The socket face of a 16 A household coupling is a separate insulating piece, later buried in a soft moulded body 53 mm across. Measured from the seat of its rear cover, a plate 46.6 mm across and 2.2 thick that has to snap on, the recess floor lies 2 mm forward; the recess is 39 mm across and 17.5 deep, with slotted side guides 33 mm apart and 5.5 mm holes 9.5 mm either side of centre. Earth clips 3.6 mm wide rise through the floor at right angles to the pin holes, with tips 17.9 mm forward and 19.4 from the axis, and must be stopped before the tips move 3 mm; behind the seat, the live contacts start at 6.8 mm in round pockets 11.2 mm across, with flats 9.2 mm apart, and must be kept from sliding forwards. Flat charger plugs must pass the guides.

It touches live parts and needs a snap, so it is moulded in flame-retardant PA6 without glass. The skirt's 0.45 mm bead has to be stripped off the core, a strain of 0.45 / 23.4 = 1.9%, and then holds the cover's edge by 0.35 mm.

Grooves at least 4 mm wide run up the wall behind the earth clips. Their floors, 22.2 mm from the axis, stop the tips after 2.8 mm, and a 1.2 mm lip covers them at the recess mouth. The outer wall follows guides and grooves, and these bulges key the insert in the soft body.

Two spigots 6.6 mm long, with 0.1 mm of play, enter the cover's pockets and trap the contacts; the pin holes run on through them with a countersink at the floor. The guides' slots are chamfered 1.3 mm for the noses of flat plugs. Recess, outer wall, grooves and spigots are drafted along the axis.

CAD program (CadQuery, mm):

```python
"""Socket insert. z runs backwards from the soft body's mouth: the recess opens at z = 6, and the cover's seat, the brief's datum, is at z = 25.5."""

from math import radians, tan
import cadquery as cq

DRAFT, SHUT_OFF, PLAY = 0.6, 3, 0.1
MOUTH_DEPTH = 6  # the soft body reaches this far in front of the recess
RECESS_D, RECESS_DEPTH, POLE_PITCH, ENTRY_D = 39, 17.5, 19, 5.5
GUIDE_GAP, GUIDE_SLOT, CLIP_GAP = 33, 5.2, 29
GUIDE_CHAMFER = 1.3  # lets the noses of an EN 50075 flat plug by
INSERT_D, GUIDE_WALL, FLOOR_T = 42.8, 2.2, 2
FLOOR = MOUTH_DEPTH + RECESS_DEPTH
FLOOR_BACK = FLOOR + FLOOR_T
GROOVE_W, GROOVE_REACH, GROOVE_WALL, LIP_T = 4, 22.2, 1.9, 1.2  # grooves that house the earth clips and stop them before they yield
SKIRT_WALL, SKIRT_L, BEAD = 1.2, 4, 0.45
LEAF = [(3.85, 22.5), (3.85, 19), (1.62, 9), (2.7, 7)]
COVER_D = 46.6
COVER_T = 2.2
POCKET_D = 11.2
POCKET_W = 9.2
SPIGOT_H = LEAF[-1][1] - 0.4
POLES = [(POLE_PITCH / 2, 0), (-POLE_PITCH / 2, 0)]


def turned(*outline):
    """A solid of revolution about z, closed on the axis at both ends of the outline."""
    return (
        cq.Workplane("XZ")
        .polyline([(0, outline[0][1]), *outline, (0, outline[-1][1])])
        .close()
        .revolve(360, (0, 0, 0), (0, 1, 0))
    )


def insert_form():
    """The outside of the socket insert."""
    bore = COVER_D / 2 + PLAY
    # the wall follows guides and grooves, and so keys the insert in the body
    top = cq.Workplane("XY", origin=(0, 0, FLOOR))
    sides = top.rect(GUIDE_GAP + 2 * GUIDE_WALL, INSERT_D + 2).extrude(-RECESS_DEPTH, taper=DRAFT)
    guides = top.rect(INSERT_D - 1, GUIDE_SLOT + 4).extrude(-RECESS_DEPTH, taper=DRAFT)
    groove_section = (
        cq.Sketch()
        .rect(GROOVE_W + 2 * GROOVE_WALL, 2 * (GROOVE_REACH + GROOVE_WALL + PLAY))
        .vertices()
        .fillet(GROOVE_WALL)
    )
    groove_walls = top.placeSketch(groove_section).extrude(-RECESS_DEPTH, taper=DRAFT)
    wall = (
        top.circle(INSERT_D / 2)
        .extrude(-RECESS_DEPTH, taper=DRAFT)
        .intersect(sides)
        .union(guides)
        .union(groove_walls)
    )
    # floor, and the skirt whose bead snaps over the cover
    edge, end = FLOOR_BACK + COVER_T, FLOOR_BACK + SKIRT_L
    skirt = turned(
        (bore + SKIRT_WALL - PLAY, FLOOR),
        (bore + SKIRT_WALL, end),
        (bore, end),
        (bore - BEAD, edge + 0.6),
        (bore - BEAD, edge + 0.3),
        (bore, edge - PLAY),
        (bore, FLOOR_BACK),
    ).faces("<Z").edges().fillet(0.5)
    return wall.union(skirt)


def recess_room():
    """The recess, with a slotted guide at each side."""
    spread = RECESS_DEPTH * tan(radians(DRAFT))  # the recess widens towards its mouth
    mouth = cq.Workplane("XY", origin=(0, 0, MOUTH_DEPTH))
    sides = mouth.rect(GUIDE_GAP + 2 * spread, RECESS_D + 2 + 2 * spread).extrude(RECESS_DEPTH, taper=DRAFT)
    slots = mouth.rect(RECESS_D - 0.6 + 2 * spread, GUIDE_SLOT + 2 * spread).extrude(RECESS_DEPTH, taper=DRAFT)
    # an octagon whose slanting sides chamfer the guides
    x, y, c = GUIDE_GAP / 2 + 2 * GUIDE_CHAMFER, GUIDE_SLOT / 2 + 2 * GUIDE_CHAMFER, 3 * GUIDE_CHAMFER
    chamfers = (
        mouth.polyline([(x, c - y), (x, y - c), (x - c, y), (c - x, y),
                        (-x, y - c), (-x, c - y), (c - x, -y), (x - c, -y)])
        .close()
        .offset2D(spread, "intersection")
        .extrude(RECESS_DEPTH, taper=DRAFT)
    )
    return (
        mouth.circle(RECESS_D / 2 + spread)
        .extrude(RECESS_DEPTH, taper=DRAFT)
        .intersect(sides)
        .union(slots)
        .union(chamfers)
    )


def clip_grooves():
    """The slots in the floor that the earth clips come through; each runs on up the wall, to a lip behind which the tip springs."""
    lip = MOUTH_DEPTH + LIP_T
    draft, lean = ((FLOOR_BACK - lip) * tan(radians(angle)) for angle in (DRAFT, SHUT_OFF))
    # half outlines: six corners at the back of the floor, a plain rectangle at the lip
    back_side = [
        (GROOVE_W / 2 + lean, CLIP_GAP / 2 - 1.2),
        (GROOVE_W / 2 + lean, RECESS_D / 2 + 0.3),
        (GROOVE_W / 2 + draft, GROOVE_REACH + draft),
    ]
    lip_side = [(GROOVE_W / 2, RECESS_D / 2 - 0.2), (GROOVE_W / 2, GROOVE_REACH)]
    sections = []
    for z, side in ((FLOOR_BACK, back_side), (lip, lip_side)):
        outline = side + [(-x, y) for x, y in reversed(side)]
        sections.append(cq.Wire.makePolygon([cq.Vector(x, y, z) for x, y in outline], close=True))
    groove = cq.Workplane(obj=cq.Solid.makeLoft(sections, True))
    return groove.mirror("XZ", union=True)


body = insert_form().cut(recess_room()).cut(clip_grooves())

# spigots that enter the cover's pockets and trap the contacts
back = cq.Workplane("XY", origin=(0, 0, FLOOR_BACK))
flats = back.pushPoints(POLES).rect(POCKET_W - 2 * PLAY, POCKET_D).extrude(SPIGOT_H, taper=1)
spigots = back.pushPoints(POLES).circle(POCKET_D / 2 - PLAY).extrude(SPIGOT_H, taper=1).intersect(flats)
body = body.union(spigots)

# pin holes, countersunk and drafted
pin_hole = turned((ENTRY_D / 2 + 0.5, FLOOR), (ENTRY_D / 2, FLOOR + 0.5), (ENTRY_D / 2 + 0.1, FLOOR_BACK + SPIGOT_H))
for x, y in POLES:
    body = body.cut(pin_hole.translate((x, y, 0)))

result = body
```
